Small motors stick out from the sides of a ball launcher's head, where players put their hands when they aim it. Each needs a cover.

Datum: flat seat on the head, on the motor's axis; z away from the head, mm.
- Motor: 27.7 across, body to z 32.3, solder tags to z 37.3 at 11 radius.
- Pilot holes for 2.2 tapping screws in the head, 19.5 each side of the axis, 8 deep.
- A 2.5 lead leaves sideways at 40° from the line of the screws. It must not pull on the tags when the head moves.
- A hand rolling the head against its stop presses sideways on the cover's end with up to 33 N.
- Indoors, 16,000 a year.

This is a deep cup that people grab, so it is moulded in ABS with a 2.2 mm wall. The cup is 33.6 across, leaving 0.75 round the motor at the seat and 0.4 at its far end, and 43 long, which clears the tags by 3.5.

The sideways hand load tips the cover with 33 x 43 = 1,420 N mm. Over the 16.8 mm to its edge that is 84 N, or 42 N for each of two screws. They sit in tubes along the cup's sides, with their heads on a 2.5 mm floor close to the seat. Short 9.5 mm screws therefore put 7 mm of thread into the head, and the tubes stiffen the cup.

The lead passes through a slot 2.3 wide, 0.2 less than the lead, which pinches it and takes the pull off the tags. The slot's short sides keep only 0.6° of draft so the grip stays even. A hollow rib below it matches the screw tubes.

The part in build123d (millimetres):

```python
"""Motor cover."""

from build123d import *

DRAFT = 0.6
SHUT_OFF = 4  # lean of the edges and faces along which the halves of a mould shut on each other
SMALL_CLEAR = 2.5
SMALL_SINK = 4.6
LEAD_D = 2.5
LEAD_GRIP = 0.2
CAP_D, CAP_L, CAP_WALL, CAP_SCREW, CAP_TUBE_L, CAP_LEAD_ANGLE = 33.6, 43, 2.2, 19.5, 32, 40


def rect(x0, x1, y0, y1, r=0):
    with BuildSketch() as outline, Locations(((x0 + x1) / 2, (y0 + y1) / 2)):
        RectangleRounded(abs(x1 - x0), abs(y1 - y0), r) if r else Rectangle(abs(x1 - x0), abs(y1 - y0))
    return outline.face()


def disc(d, x=0, y=0):
    return Face(Wire.make_circle(d / 2, Plane((x, y, 0))))


def poly(*corners):
    """A closed outline; a third number rounds that corner."""
    face = Face(Wire.make_polygon([(c[0], c[1], 0) for c in corners]))
    for x, y, r in (c for c in corners if len(c) > 2):
        face = face.fillet_2d(r, [face.vertices().sort_by_distance((x, y, 0))[0]])
    return face


def prism(outline, start, end, draft=DRAFT, plane=Plane.XY, edge=0):
    """The outline at height start, drawn to end. It narrows by the draft; edge rounds its far rim."""
    way = 1 if end > start else -1
    solid = Solid.extrude(outline.faces()[0].moved(Pos(0, 0, start)), (0, 0, end - start))
    if draft:
        walls = [f for f in solid.faces() if abs(f.normal_at().Z) < 0.5]
        solid = solid.draft(walls, Plane((0, 0, start), z_dir=(0, 0, way)), draft)
    if edge:
        solid = solid.fillet(edge, solid.faces().sort_by(Axis.Z)[-(way > 0)].edges())
    return solid.transform_shape(plane.reverse_transform)


def lead_outlet():
    half, foot = (LEAD_D - LEAD_GRIP) / 2, CAP_TUBE_L + 2
    return (prism(rect(0, CAP_D, -half, half), foot, CAP_L + 1, -DRAFT) & prism(rect(14.1, CAP_D, -CAP_D, CAP_D), foot, CAP_L + 1, -SHUT_OFF)).solid().rotate(Axis.Z, CAP_LEAD_ANGLE)


with BuildPart() as cover:
    add(prism(disc(CAP_D), 0, CAP_L, edge=1.5))
    for side in (-1, 1):  # screw tubes
        add(prism(poly((side * 15, -3.9), (side * (CAP_SCREW + 3.9), -3.9, 3.8), (side * (CAP_SCREW + 3.9), 3.9, 3.8), (side * 15, 3.9)), 0, CAP_TUBE_L))
    add(prism(rect(15, CAP_D / 2 + 3, -2.9, 2.9, 1.5), 0, CAP_TUBE_L).rotate(Axis.Z, CAP_LEAD_ANGLE))  # rib under the lead's outlet
    add(prism(disc(CAP_D - 2 * CAP_WALL), 0, CAP_L - CAP_WALL, edge=CAP_WALL / 2), mode=Mode.SUBTRACT)
    add(prism(rect(12, CAP_D / 2 + 1.4, -1.3, 1.3, 0.8), 0, CAP_TUBE_L - CAP_WALL).rotate(Axis.Z, CAP_LEAD_ANGLE), mode=Mode.SUBTRACT)
    add(lead_outlet(), mode=Mode.SUBTRACT)
    with GridLocations(2 * CAP_SCREW, 0, 2, 1):
        add([prism(disc(SMALL_CLEAR), 0, 2.5, 0), prism(disc(SMALL_SINK - 0.1), 2.5, CAP_TUBE_L, -0.5)], mode=Mode.SUBTRACT)

result = cover.part
```
